The right end of a litter scoop has to be closed and clamped to its lift arm. Measured from the lift shaft along the arm, two M6 U-bolts grip the 28 mm tube at 351 and 448 mm, with legs 17 mm above and below its axis; the plate's outer face lies 331 mm right of the scoop's middle. Behind, the scoop's floor sheet rises rearward at 54 degrees from 50 mm below the arm's axis, and takes two 4 mm rivets. In front, the comb rises forward at 37 degrees and takes two M5 screws. All four sit 317 mm from the middle. On the undersides of sheet and comb, the rivets lie 338.2 and 312.3 mm from the lift shaft along the arm, 33.8 mm below its axis and 1.8 mm above it; the screws lie at 482.8 and 530.7 mm, 27.3 mm below and 8.8 mm above. A buried timber can load this end alone with 2 kN and 210 N·m about the clamps. Salt water and sand; one a year.

This plate passes the scoop's whole load to the arm when one corner hits. The U-bolts are 97 mm apart, so 210 N·m gives about 2.2 kN at each, and the 2 kN push adds 1 kN. Shared by two legs, that is 1.6 kN per hole, or 133 MPa of bearing on 2 mm of sheet. Aluminium 5052 takes it, and needs no paint in salt water.

The outline follows the two slopes below and ends level, 43 mm above the arm's axis, so it keeps litter in and covers all the clamp holes. A third pair of holes between the clamps is spare.

Two flanges, 20 mm wide, turn inward under the floor sheet and the comb. They lie on the outside of both, so litter meets no edge, and they carry the rivets and screws. Laser cutting and two bends make it. At about 260 mm long it is tumbled to break its edges.

The part in build123d (millimetres):

```python
"""Scoop side right."""

import math
from build123d import *

SIDES = {-1: "right", 1: "left"}
ARM_D = 28
ARM_Y = 349
SADDLE_BACK = 4
SCOOP_T, SCOOP_HALF, SCOOP_FLOOR, SCOOP_RIM = 2, ARM_Y - ARM_D / 2 - SADDLE_BACK, -50, 43
SCOOP_FLOOR_XS = (352, 410)
SCOOP_SLOPE = 54
SCOOP_INSIDE = SCOOP_HALF - 2 * SCOOP_T
SCOOP_SEAM_Y, U_BOLT_XS, U_BOLT_D = SCOOP_INSIDE - 10, (351, 448), 6
COMB_T = 4
COMB_BEND = 12
COMB_XS = (385, 450)
COMB_RISE = 37
COMB_TIE = (89, 103)


def sin(angle):
    return math.sin(math.radians(angle))


def pierce(places, d, depth):
    """Holes from each place inward."""
    with Locations(*places):
        with Locations((0, 0, 0.5)):
            Cylinder(d / 2, depth + 1, align=(Align.CENTER, Align.CENTER, Align.MAX), mode=Mode.SUBTRACT)


def hinge_line(plane, a, b, angle, t, r):
    a, b = plane.from_local_coords(a), plane.from_local_coords(b)
    edge = Plane(origin=(a + b) / 2, x_dir=(a - b).normalized(), z_dir=plane.z_dir)
    return edge, t + r if angle > 0 else -r, (a - b).length


def bent(plane, a, b, angle, t, r=None):
    """The plane of a flange bent up from the edge a-b of a sheet that lies to its left: x along the bend from its middle, y away from it."""
    edge, high, _ = hinge_line(plane, a, b, angle, t, r or t)
    return Plane(edge.location * Pos(0, 0, high) * Rot(angle, 0, 0) * Pos(0, 0, -high))


def fold(plane, a, b, angle, t, r=None):
    """Adds that bend, and gives the flange's plane."""
    edge, high, length = hinge_line(plane, a, b, angle, t, r or t)
    section = Face(Wire.make_polygon([edge.from_local_coords((x * length / 2, 0, z)) for x, z in ((-1, 0), (1, 0), (1, t), (-1, t))]))
    add(Solid.revolve(section, abs(angle), Axis(edge.origin + edge.z_dir * high, edge.x_dir * math.copysign(1, angle))))
    return bent(plane, a, b, angle, t, r)


def flange(plane, a, b, angle, t, length, r=None):
    """Adds a bend and a plain flange of this flat length, and gives its plane."""
    side = fold(plane, a, b, angle, t, r)
    with Locations(side):
        Box(math.dist(a, b), length, t, align=(Align.CENTER, Align.MIN, Align.MIN))
    return side


def middle(pair):
    return (pair[0] + pair[1]) / 2


TROUGH_FLOOR = Plane.XY.offset(SCOOP_FLOOR)
TROUGH_HEEL = (SCOOP_FLOOR_XS[0], SCOOP_INSIDE), (SCOOP_FLOOR_XS[0], -SCOOP_INSIDE)
TROUGH_SLOPE = bent(TROUGH_FLOOR, *TROUGH_HEEL, SCOOP_SLOPE, SCOOP_T)
COMB_FLOOR = TROUGH_FLOOR.offset(SCOOP_T)
COMB_KNEE = (COMB_XS[1], -SCOOP_INSIDE), (COMB_XS[1], SCOOP_INSIDE)
COMB_SLOPE = bent(COMB_FLOOR, *COMB_KNEE, COMB_RISE, COMB_T, COMB_BEND)
TROUGH_RIVETS = [TROUGH_SLOPE.location * Pos(s * SCOOP_SEAM_Y, up) * Rot(180, 0, 0) * Pos(0, 0, SCOOP_T) for s in SIDES for up in (18, 62)]
COMB_SIDE_SCREWS = [COMB_SLOPE.location * Pos(s * SCOOP_SEAM_Y, up, COMB_T) for s in SIDES for up in (29, 89)]
U_BOLT_LEGS = [(x, z * (ARM_D + U_BOLT_D) / 2) for x in U_BOLT_XS for z in (-1, 1)]


def make_scoop_side_left():
    cheek = Plane.XZ.offset(-SCOOP_HALF)
    rear = lambda up: tuple(cheek.to_local_coords(TROUGH_SLOPE.from_local_coords((0, up, SCOOP_T))))[:2]
    front = lambda up: tuple(cheek.to_local_coords(COMB_SLOPE.from_local_coords((0, up, SCOOP_T))))[:2]
    top, nose = rear((SCOOP_RIM - rear(0)[1]) / sin(SCOOP_SLOPE)), front(COMB_TIE[1])
    with BuildPart() as side:
        with BuildSketch(cheek):
            Polygon(top, rear(0), front(0), nose, (nose[0] - 18, SCOOP_RIM), align=None)
            with Locations(*U_BOLT_LEGS, *[(middle(U_BOLT_XS), z) for _, z in U_BOLT_LEGS[:2]]):  # the middle pair is spare
                Circle(3.3, mode=Mode.SUBTRACT)
        extrude(amount=SCOOP_T)
        flange(cheek, rear(74), rear(6), 90, SCOOP_T, 20)
        flange(cheek, front(15), front(COMB_TIE[1] - 2), 90, SCOOP_T, 20)
        pierce(TROUGH_RIVETS, 4.2, SCOOP_T)
        pierce(COMB_SIDE_SCREWS, 5.5, COMB_T + SCOOP_T)
    return side.part


with BuildPart() as side:
    add(mirror(make_scoop_side_left(), about=Plane.XZ, mode=Mode.PRIVATE))

result = side.part
```
